Inside a robot's elbow a servo motor turns a long hollow shaft through one spur pair, and this is the wheel on that shaft. Its mate has 28 teeth of module 2 at 20°, on an axis 103 mm away. Taking the shaft's 41 mm collar as datum, the wheel butts against it from behind, the mate's teeth reach from there to 14 mm back, the floor of the grease chamber lies at 14 mm and is 160 mm across, and another wheel turns 3 mm ahead. The steel shaft is 38.07 mm at the seat with a 23 mm bore, and has a light key 5 mm wide, standing 2 mm proud. The wheel must pass 24 N m at peak, reversing, at up to 1,670 rpm, without any play on the shaft; 1,500 a year.

A centre distance of 103 mm with 28 teeth on the mate asks for 75 teeth. That makes the wheel 154 mm across the tips, and leaves 3 mm all round at the chamber's floor.

It is a plain disc 12 mm thick, which stays 2 mm off that floor and inside the mate's tooth width. There is no room for a hub or screw heads on either side, so the wheel is shrunk on. The bore is 38 mm, 0.07 mm under the seat. That presses with about 117 MPa and holds over 300 N m at a friction of 0.12, against the 24 asked. The 5 mm keyway is only a back-up.

The blank is turned from tempered 42CrMo4, then hobbed on its finished bore so the teeth run true to the shaft, and blackened. Tooth load is about 320 N at peak, which needs no hardened flanks.

The part in build123d (millimetres):

```python
"""J5 wheel; z points ahead along the shaft, and the wheel butts against the shaft's collar at z = 119."""

import math
from typing import NamedTuple
from build123d import *

KEY = {12: (4, 1.5), 22: (6, 2.5), 32: (10, 3)}  # DIN 6885 by shaft: width, height above the shaft
KEY[38] = (5, 2)  # a light key, which the J5 tube's wall bears; it backs up the wheel's shrink fit
LEAD_IN = 0.5
CUT = Mode.SUBTRACT
ORIGIN = (0, 0)


def point(axis, u, v, level):
    """The point u, v across the axis, at a level along it."""
    return Vector({"X": (level, u, v), "Y": (u, level, v), "Z": (u, v, level)}[axis])


def facing(face, level=0, at=ORIGIN):
    """The place whose z looks along a face's name ("-Y"), or along the normal of a slanted plane."""
    if isinstance(face, Plane):
        return face.location * Pos(*at, level)
    axis = face[1]
    return Plane(point(axis, *at, level), point(axis, 1, 0, 0), point(axis, 0, 0, int(face[0] + "1"))).location


def rect(u0, u1, v0, v1, radius=0):
    return [(u0, v0, radius), (u1, v0, radius), (u1, v1, radius), (u0, v1, radius)]


def inset(corners, by):
    """An anticlockwise outline, moved inward."""
    moved = []
    for before, here, after in zip([corners[-1], *corners], corners, [*corners[1:], corners[0]]):
        a = (Vector(here[:2]) - Vector(before[:2])).normalized()
        b = (Vector(after[:2]) - Vector(here[:2])).normalized()
        shift = Vector(-a.Y - b.Y, a.X + b.X) * (by / (1 + a.dot(b)))
        radius = [max(r - math.copysign(1, a.cross(b).Z) * by, 3) for r in here[2:] if r]
        moved.append((here[0] + shift.X, here[1] + shift.Y, *radius))
    return moved


def sketch(axis, level, corners):
    """A face through corners (u, v) or (u, v, radius)."""
    spots = [point(axis, *corner[:2], level) for corner in corners]
    bends = []
    for before, here, after, corner in zip([spots[-1], *spots], spots, [*spots[1:], spots[0]], corners):
        radius = corner[2] if len(corner) > 2 else 0
        a, b = (before - here).normalized(), (after - here).normalized()
        half = math.radians(a.get_angle(b)) / 2
        if radius:
            leg, sag = radius / math.tan(half), radius / math.sin(half) - radius
            bends.append([here + a * leg, here + (a + b).normalized() * sag, here + b * leg])
        else:
            bends.append([here])
    edges = []
    for bend, following in zip(bends, [*bends[1:], bends[0]]):
        if len(bend) == 3:
            edges.append(Edge.make_three_point_arc(*bend))
        if (following[0] - bend[-1]).length > 1e-6:
            edges.append(Edge.make_line(bend[-1], following[0]))
    return Face(Wire(edges))


def round_end(solid, axis, level, radius):
    along = point(axis, 0, 0, 1)
    return solid.fillet(radius, [e for e in solid.edges() if abs(e.center().dot(along) - level) < 1e-4]) if radius else solid


def prism(axis, corners, start, end, draft=0, edge=0):
    """An extruded outline, which may narrow by a draft angle and be rounded at its end."""
    first = sketch(axis, start, corners)
    if draft:
        last = sketch(axis, end, inset(corners, abs(end - start) * math.tan(math.radians(draft))))
        return round_end(Solid.make_loft([first.outer_wire(), last.outer_wire()], ruled=True), axis, end, edge)
    return round_end(Solid.extrude(first, point(axis, 0, 0, end - start)), axis, end, edge)


def spun(profile, axis="Z", at=ORIGIN):
    """A revolved profile of (diameter, level) or (diameter, level, radius)."""
    section = sketch("Y", 0, [(d / 2, *rest) for d, *rest in profile])
    return Solid.revolve(section, 360, Axis.Z).moved(facing("+" + axis, 0, at))


def cutters(*holes):
    return [cutter for group in holes for cutter in group.cutters()]


WRIST_MODULE = 2
WRIST_WHEEL_TEETH = 75
GEAR_WALL = 105


class Turned(NamedTuple):
    """Outer and inner profile (diameter, z), both with z rising."""

    outside: tuple
    inside: tuple = ()

    def solid(self):
        (_, start), (_, end) = self.outside[0], self.outside[-1]
        inside = list(self.inside) or [(0, start)]
        if inside[-1][1] < end:
            inside.append((0, end))
        return spun([*self.outside, *reversed(inside)])


def stepped(start, *steps, side=1):
    """A profile of steps (diameter, end) with a lead-in on each edge; side is -1 in a bore."""
    profile, sizes = [], [d for d, _ in steps]
    for (d, end), before, after in zip(steps, [None, *sizes], [*sizes[1:], None]):
        opens, closes = (other is None or side * (d - other) > 1.5 for other in (before, after))
        profile += [(d - side * 2 * LEAD_IN, start), (d, start + LEAD_IN)] if opens else [(d, start)]
        profile += [(d, end - LEAD_IN), (d - side * 2 * LEAD_IN, end)] if closes else [(d, end)]
        start = end
    return tuple(profile)


def stepped_bore(start, *steps):
    return stepped(start, *steps, side=-1)


PRESSURE_ANGLE = 20
BACKLASH = 0.06
MITRE_BACKLASH = 0.1


class Gear(NamedTuple):
    """A spur gear with teeth from start to end, or a mitre gear (apex at the origin) with a face width; a tooth and the key lie on +x."""

    module: float
    teeth: int
    blank: Turned
    start: float = 0
    end: float = 0
    face: float = 0
    keyed: int = 0
    holes: tuple = ()


def gap_angle(radius, module, teeth, backlash, pressure_angle):
    """From the middle of a tooth gap to its involute flank."""
    pitch, alpha = module * teeth / 2, math.radians(pressure_angle)
    roll = math.acos(min(pitch * math.cos(alpha) / radius, 1))
    return math.pi / 2 / teeth + backlash / 2 / pitch + math.tan(roll) - roll - math.tan(alpha) + alpha


def flank(module, teeth, backlash=BACKLASH, pressure_angle=PRESSURE_ANGLE):
    """One side of a tooth gap, as (radius, angle from the gap's middle), from the root to past the tip."""
    pitch = module * teeth / 2
    root = pitch - 1.25 * module
    low, high = max(pitch * math.cos(math.radians(pressure_angle)), root + 0.2 * module), pitch + 1.2 * module
    radii = (root, *(low + (high - low) * share for share in (0, 0.12, 0.35, 0.65, 1)))
    return [(radius, gap_angle(radius, module, teeth, backlash, pressure_angle)) for radius in radii]


def tooth_gap(side):
    other = [Vector(p.X, -p.Y, p.Z) for p in side]
    lines = [(side[0], side[1]), (side[-1], other[-1]), (other[1], other[0]), (other[0], side[0])]
    return Wire([Edge.make_spline(side[1:]), Edge.make_spline(other[1:]), *(Edge.make_line(*ends) for ends in lines)])


def straight_gap(side, start, end):
    return Solid.extrude(Face(tooth_gap([Vector(r * math.cos(a), r * math.sin(a), start) for r, a in side])), (0, 0, end - start))


def mitre_flank(gear):
    """The flank on the back cone, where the teeth are those of a spur gear with root two times as many."""
    cone, half = gear.module * gear.teeth / math.sqrt(2), math.sqrt(0.5)
    return [Vector(r * math.cos(a) * half, r * math.sin(a), (2 * cone - r * math.cos(a)) * half) for r, a in flank(gear.module, gear.teeth / half, MITRE_BACKLASH)]


def toe_share(module, teeth, face):
    return 1 - face * math.sqrt(2) / (module * teeth)


def keyway_top(bore):
    return bore / 2 + KEY[bore][1] + 0.3


def toothed(gear, *cuts):
    if gear.face:
        ends = (toe_share(gear.module, gear.teeth, gear.face) - 0.04, 1.04)
        gap = Solid.make_loft([tooth_gap([p * share for p in mitre_flank(gear)]) for share in ends], ruled=True)
    else:
        gap = straight_gap(flank(gear.module, gear.teeth), gear.start, gear.end)
    with BuildPart() as piece:
        add(gear.blank.solid())
        add([gap.rotate(Axis.Z, (k + 0.5) * 360 / gear.teeth) for k in range(gear.teeth)], mode=CUT)
        if gear.keyed:
            width = KEY[gear.keyed][0]
            add(prism("Z", rect(0, keyway_top(gear.keyed), -width / 2, width / 2), gear.blank.outside[0][1], gear.blank.outside[-1][1]), mode=CUT)
        if gear.holes or cuts:
            add([*cutters(*gear.holes), *cuts], mode=CUT)
    return piece.part


J5_WHEEL_BORE = 38
J5_WHEEL_SPAN = (GEAR_WALL + 2, GEAR_WALL + 14)
J5_WHEEL = Gear(WRIST_MODULE, WRIST_WHEEL_TEETH, Turned(stepped(J5_WHEEL_SPAN[0], (WRIST_MODULE * (WRIST_WHEEL_TEETH + 2), J5_WHEEL_SPAN[1])),
                                                        stepped_bore(J5_WHEEL_SPAN[0], (J5_WHEEL_BORE, J5_WHEEL_SPAN[1]))), *J5_WHEEL_SPAN, keyed=J5_WHEEL_BORE)


def at(frame, *spot):
    return tuple((frame * Pos(*spot)).position)


def way(frame, *toward):
    return tuple(Vector(at(frame, *(toward or (0, 0, 1)))) - frame.position)


def end(copy, by, frame, spot, out, **more):
    return {"on": copy, "by": by, "at": at(frame, *spot), "out": way(frame, *out), **more}


result = toothed(J5_WHEEL)
```
